In a floor robot's drive, torque goes down from a gearbox to a wheel carrier, which swivels about the same shaft. Heights in mm from the gearbox's lower thrust face; down is negative.

- Plain plastic bearings, all 3.15 in bore: carrier -9.55 to -3.85, gearbox floor -3.55 to 0, gearbox cover 6.35 to 7.95.
- Upper plastic gear: hub 5 long, between the thrust face and the cover. It is pressed on from above before the shaft goes into the gearbox.
- Lower plastic gear: hub 5.2 long and 6.4 across, its top at -10.25. It is pressed on from below after the shaft is through the carrier, and must stop at that height.
- Both gears are acetal, bored 0.06 under the shaft where they sit.
- The shaft must not drop out of the gearbox.
- Torque between the gears: 70 mN m running, 200 for a second when jammed. About 80 rpm.
- Greased; 200,000 a year.

Heading from wire suits this part: it upsets a collar and reduces an end in seconds, with no chips. The material is C10C, made for cold heading.

The body is 3 mm, for 0.15 mm play in the bearings. A collar 4.6 mm across and 1 mm thick rests on the thrust face, so the shaft cannot drop. It is also the stop for the upper gear.

The lower end is stepped to 2.2 mm over 5.2 mm. The step gives the lower gear a shoulder at the right height. It also lets the end that will be pressed pass through the carrier's bearing without scraping it. This end is the weakest section: at the 2.1 mm roots of its knurl, 200 mN m gives a shear stress of 16 x 200 / (π x 2.1³) = 110 MPa, which drawn low-carbon wire bears.

Both seats have a straight rolled knurl, because smooth ones would not hold the gears in a jam: the lower gear's bore presses with about 46 MPa when new and half that once the acetal has relaxed, which at a friction of 0.15 carries 0.15 x 23 x π x 2.2² x 4.8 / 2 = 126 mN m, not 200; a smooth upper seat would be little better. The lower knurl is 2.3 mm over the crests and 4.4 mm long, and still clears the 3.15 mm bores. The upper one is 3.1 mm over the crests and 4.2 mm long, and ends 4.5 mm above the collar, short of the cover's bearing. The grooves are 0.1 mm deep. Even if the acetal fills only their outer half, 200 mN m presses on the 32 lower crests with 200 / (1.125 x 32 x 0.05 x 4.4) = 25 MPa and on the 44 upper ones with 14 MPa, and acetal yields at about 65.

Both ends have 0.3 mm chamfers, so the gears start straight. The whole shaft is 23.3 mm long.

The part in CadQuery (millimetres):

```python
"""Upright shaft.

z is up from the floor under the robot. The gearbox's lower thrust face is at z = 32.65; the collar is drawn 0.05 above it.
"""

import cadquery as cq

LEAD_IN = 0.3
AXLE_D = 3
AXLE_END_D = 2.2
COLLAR_D = 4.6
COLLAR_T = 1
CROWN_Z = (17.2, 22.4)
UPRIGHT_Z = (17.2, 40.5)
LOW_Z = (32.7, 35.5)
KNURL_DEEP = 0.1
KNURLS = ((2.3, 32, 17.7, 22.1), (3.1, 44, 34, 38.2))  # lower and upper seat: diameter over the crests, number of grooves, and the z of both ends


def shaft_profile(start, *steps):
    """(radius, z) corners of a shaft with chamfered ends. Each step is a diameter and the z at which it ends."""
    corners, z = [], start
    for d, end in steps:
        corners += [(d / 2, z), (d / 2, end)]
        z = end
    (first, _), *middle, (last, _) = corners
    return [(0, start), (first - LEAD_IN, start), (first, start + LEAD_IN), *middle, (last, z - LEAD_IN), (last - LEAD_IN, z), (0, z)]


def steel_shaft(start, *steps, knurls=()):
    """Headed from wire, with straight knurls rolled on its seats. The gears are pressed on up to its collar and its shoulder."""
    shaft = cq.Workplane("XZ").polyline(shaft_profile(start, *steps)).close().revolve(360, (0, 0, 0), (0, 1, 0))
    for d, grooves, z0, z1 in knurls:
        seat = cq.Workplane("XY", origin=(0, 0, z0)).circle(d / 2).extrude(z1 - z0)
        cutters = (
            cq.Workplane("XY", origin=(0, 0, z0 - 0.1))
            .polarArray(d / 2, 0, 360, grooves)
            .polygon(4, 2 * KNURL_DEEP)  # a square on its corner cuts a V groove
            .extrude(z1 - z0 + 0.2)  # the grooves run out 0.1 past the crests
        )
        shaft = shaft.union(seat).cut(cutters)
    return shaft


UPRIGHT_SHAFT = (UPRIGHT_Z[0], (AXLE_END_D, CROWN_Z[1]), (AXLE_D, LOW_Z[0]), (COLLAR_D, LOW_Z[0] + COLLAR_T), (AXLE_D, UPRIGHT_Z[1]))

result = steel_shaft(*UPRIGHT_SHAFT, knurls=KNURLS)
```
